Design the sheet for a laminated rotor core, 42 mm long, in a ten-pole motor running at 3,300 rpm. The core carries the magnets' flux and passes 20 N m to the shaft.

The shaft seat is 34.07 mm in diameter, with a keyway 6 mm wide and 1.8 mm deep at the bottom; the heated core is shrunk on. Ten magnets are bonded round the outside, evenly spaced, one centred on the +x axis. Each is 19 mm wide and 4.4 mm thick in the middle, with a flat back 34.5 mm from the axis. They must not creep sideways. The stator's bore is 80 mm. The rotor starts and stops all day, so keep its inertia down. At 0.35 mm a sheet, a core takes 120, or 720,000 a year.

With 720,000 sheets a year, everything has to come from one press stroke: M270-35A strip, pierced and blanked together so that bore and rim run true. The strip has a bonding varnish that bakes the stack into a block, so no interlocks are needed.

The rim is 74 mm in diameter with ten flats for the magnets, each 19.2 mm wide. Between them are ribs about 3 mm wide and 1.2 mm high, which place the magnets and stop them from creeping.

Ten 8 mm holes on a 51 mm circle take out mass. They lie behind the middle of each magnet, where least flux runs round the core, and leave 5 mm of steel under the flat.

The bore is 34 mm, so the shaft grips by 0.07 mm. A tab 5.8 mm wide reaches 1.6 mm into the keyway. Alone it would carry the peak at 1,176 N / (42 × 1.6) = 18 MPa.

The model, in CadQuery:

```python
"""Rotor lamination."""

import cadquery as cq

CORE_SEAT_D = 34
CORE_KEYWAY = (6, 1.8)
POLES = 10
LAMINATION_T = 0.35  # with its coat of bonding varnish
ROTOR_D = 74
MAGNET_SEAT_R = 34.5
MAGNET_W = 19
MAGNET_T = 4.4
ROTOR_HOLE = (8, 51)  # diameter and circle

lamination = (
    cq.Workplane("XY")
    .circle(ROTOR_D / 2)
    .circle(CORE_SEAT_D / 2)
    .polarArray(ROTOR_HOLE[1] / 2, 0, 360, POLES)
    .circle(ROTOR_HOLE[0] / 2)
    .extrude(LAMINATION_T)
)

# flats for the magnets, with ribs between them
magnet_seats = (
    cq.Workplane("XY")
    .polarArray(MAGNET_SEAT_R + MAGNET_T / 2, 0, 360, POLES)
    .rect(MAGNET_T, MAGNET_W + 0.2)
    .extrude(LAMINATION_T)
)

# tab in the shaft's keyway
tab = (
    cq.Workplane("XY")
    .moveTo(0, CORE_KEYWAY[1] / 2 - 0.2 - CORE_SEAT_D / 2)
    .rect(CORE_KEYWAY[0] - 0.2, CORE_KEYWAY[1])
    .extrude(LAMINATION_T)
)

result = lamination.cut(magnet_seats).union(tab)
```
